- Passes a motor's torque from a gear wheel to the crank of a robot shoulder's reducer.
- Datum: reducer face, lengths positive toward the wheel.
- Crank: internal involute spline, module 1, 16 teeth, 20 mm deep behind the datum.
- A wall just outside the datum has a 25 mm hole for the shaft.
- Ball bearing 17 × 30 × 7 in a lid, from 106 to 113. The lid goes on over the wheel end.
- Wheel: bore 16, 21 long, from 113 to 134, with a 5 mm keyway. Its teeth are centred at 126, at 33.75 radius.
- Torque 37 N m at the peak, reversing, at up to 2,300 rpm.
- Runs in grease. Yearly need: 48.

This shaft rests on one bearing and on the crank itself, so it needs a splined end, a ground bearing seat and a wheel seat, in that order of assembly. The diameters fall toward the wheel, 20, 17 and 16 mm, so that lid and wheel slide on from one end.

The spline is 18 mm long, with full-depth teeth 18 mm across the tips. Behind it a neck of 13 mm, just under the tooth roots, lets the hob run out. The neck is the weakest section: 16 × 37,000/(π × 13³) gives 86 MPa. That reverses with every start, so I take 42CrMo4, hardened, and round the neck's corners with 2 mm.

The wheel seat is ground 0.033 mm over its 16 mm bore. The press fit carries the reversing torque, and a 5 mm key, 18 mm long, backs it. A key alone would work loose. The bearing seat has 0.011 mm of interference. The shaft is turned from bar before splining and grinding.

The model, in build123d:

```python
"""J2 input shaft."""

import math
from collections import namedtuple
from build123d import *

Z = Vector(0, 0, 1)
CUT = Mode.SUBTRACT


def polar(r, angle, centre=(0, 0)):
    return centre[0] + r * math.cos(math.radians(angle)), centre[1] + r * math.sin(math.radians(angle))


def bolt_circle(d, count, start=0.0, centre=(0, 0)):
    return [polar(d / 2, start + 360 * k / count, centre) for k in range(count)]


def corners(us, vs):
    return [(us[0], vs[0]), (us[1], vs[0]), (us[1], vs[1]), (us[0], vs[1])]


KEYWAY = {12: (4, 7.8), 14: (5, 9.3), 16: (5, 10.3), 22: (6, 13.8), 32: (10, 19.3)}  # DIN 6885 by bore: width, depth from the axis
TIGHT = 0.011
LEAD_IN = 0.5
PRESSURE_ANGLE, BACKLASH = math.radians(20), 0.07  # the backlash is a share of the module, on each wheel
Gear = namedtuple("Gear", "module teeth width bore hub hub_length backlash", defaults=(0, 0, BACKLASH))
Reducer = namedtuple("Reducer", "outside start length spigot carrier waist bore case_m case_grip case_holes carrier_m carrier_holes o_ring ratio")
RV2 = Reducer(250, 10, 67, 199, 176, 126, 56, 10, 25, bolt_circle(225, 16, 11.25), 12, bolt_circle(142, 12, 15), (160, 3), 79)
CRANK_WHEEL = Gear(1.5, 45, 16, 16, 20, 5)
CRANK_GRIP, CRANK_KEY = 0.033, 18  # the crank wheel is warmed and pressed onto a seat 16 s6, which takes the reversing torque off its key
SPLINE, SPLINE_NECK = Gear(1, 16, 18, 15.2, backlash=0.02), (13, 14, 2)  # the neck's diameter, length and corner radius
SPLINE_D = SPLINE.module * (SPLINE.teeth + 2)
ARM_IN = -156
J2_Y = ARM_IN + RV2.length
HUB_RIM = 12
LID_T = 12


def outline(points, radius=0.0):
    with BuildSketch() as sketch:
        Polygon(*(points if sum(a[0] * b[1] - a[1] * b[0] for a, b in zip(points, points[1:] + points[:1])) > 0 else points[::-1]), align=None)
        if radius:
            fillet(sketch.vertices(), radius)
    return sketch.sketch


def turned(profile, plane=Plane.XY, mode=Mode.ADD):
    """Revolves (diameter, z) points about the plane's normal."""
    return revolve(plane * (Plane.XZ * outline([(d / 2, z) for d, z in profile])), Axis(plane.origin, plane.z_dir), mode=mode)


def round_bar(d, start, end, plane=Plane.XY, mode=Mode.ADD):
    return turned(corners((0, d), (start, end)), plane, mode)


def steps(start, *rounds, inside=False):
    """(diameter, z) points of a stepped round from z = start; rounds are (diameter, end). Every free edge gets a lead-in."""
    points, way = [], -1 if inside else 1
    for k, (d, end) in enumerate(rounds):
        free = [d and not (0 <= j < len(rounds) and way * (d - rounds[j][0]) < 4 * LEAD_IN) for j in (k - 1, k + 1)]
        points += [(d - way * 2 * LEAD_IN, start), (d, start + LEAD_IN)] if free[0] else [(d, start)]
        points += [(d, end - LEAD_IN), (d - way * 2 * LEAD_IN, end)] if free[1] else [(d, end)]
        start = end
    return points


def key_floor(bore):
    return KEYWAY[bore][1] - 0.3 - min(KEYWAY[bore][0], 8)


def key_on(bore, middle, length, mode=CUT):
    """A parallel key on the +x side of a shaft along z, or its seat."""
    with BuildSketch(Plane.YZ.offset(key_floor(bore))) as slot:
        with Locations((0, middle)):
            SlotOverall(length, KEYWAY[bore][0], rotation=90)
    extrude(slot.sketch, min(KEYWAY[bore][0], 8), mode=mode)


def half_tooth(gear, r):
    """Half the angle that an involute tooth spans at the radius r, and its pressure angle there, in radians."""
    pressure = math.acos(min(1, gear.module * gear.teeth / 2 * math.cos(PRESSURE_ANGLE) / r))
    return (math.pi / 2 - gear.backlash) / gear.teeth + math.tan(PRESSURE_ANGLE) - PRESSURE_ANGLE - math.tan(pressure) + pressure, pressure


def spur_teeth(gear, start=0.0, dedendum=1.25, addendum=1.0, mode=Mode.ADD):
    """The toothed rim; a tooth stands on +x."""
    pitch = gear.module * gear.teeth / 2
    root, tip = pitch - dedendum * gear.module, pitch + addendum * gear.module
    foot = max(root + 0.1, pitch * math.cos(PRESSURE_ANGLE))
    rising = [Vector(polar(r, -math.degrees(half_tooth(gear, r)[0]))) for r in (root, foot, pitch, tip)]
    falling = [Vector(p.X, -p.Y) for p in rising[::-1]]
    tooth = [Edge.make_line(*rising[:2]), Edge.make_three_point_arc(*rising[1:]), Edge.make_line(rising[3], falling[0]), Edge.make_three_point_arc(*falling[:3]),
             Edge.make_line(*falling[2:]), Edge.make_line(falling[3], rising[0].rotate(Axis.Z, 360 / gear.teeth))]
    rim = Wire([edge.rotate(Axis.Z, k * 360 / gear.teeth) for k in range(gear.teeth) for edge in tooth])
    extrude(Pos(0, 0, start) * Face(rim), gear.width, dir=Z, clean=False, mode=mode)


def crank_shaft(span):
    """From the reducer's face to the top of the lid is span. Gives the blank's profile and the key seats (bore, middle, length)."""
    end = span + CRANK_WHEEL.width + CRANK_WHEEL.hub_length
    bearing_seat = steps(-SPLINE.width, (SPLINE_D, SPLINE_NECK[1]), (20, span - 7), (17 + TIGHT, span))[:-1]
    wheel_seat = steps(span - LEAD_IN, (CRANK_WHEEL.bore + CRANK_GRIP, end))[1:]
    return [*bearing_seat, *wheel_seat, (0, end), (0, -SPLINE.width)], [(CRANK_WHEEL.bore, (span + end) / 2, CRANK_KEY)]


J2_SHAFT = crank_shaft(HUB_RIM + LID_T - J2_Y)


def keyed_shaft(profile, keys):
    with BuildPart() as shaft:
        turned(profile)
        for key in keys:
            key_on(*key)
    return shaft.part


def splined_shaft(profile, keys):
    d, length, radius = SPLINE_NECK
    with BuildPart() as shaft:
        add(keyed_shaft(profile, keys))
        revolve(Plane.XZ * outline(corners((d / 2, d), (0, length)), radius), Axis.Z, mode=CUT)
        with BuildPart(mode=CUT):
            round_bar(SPLINE_D + 1, -SPLINE.width, radius)
            spur_teeth(SPLINE._replace(width=SPLINE.width + radius), -SPLINE.width, addendum=1.1, mode=CUT)
    return shaft.part


result = splined_shaft(*J2_SHAFT)
```
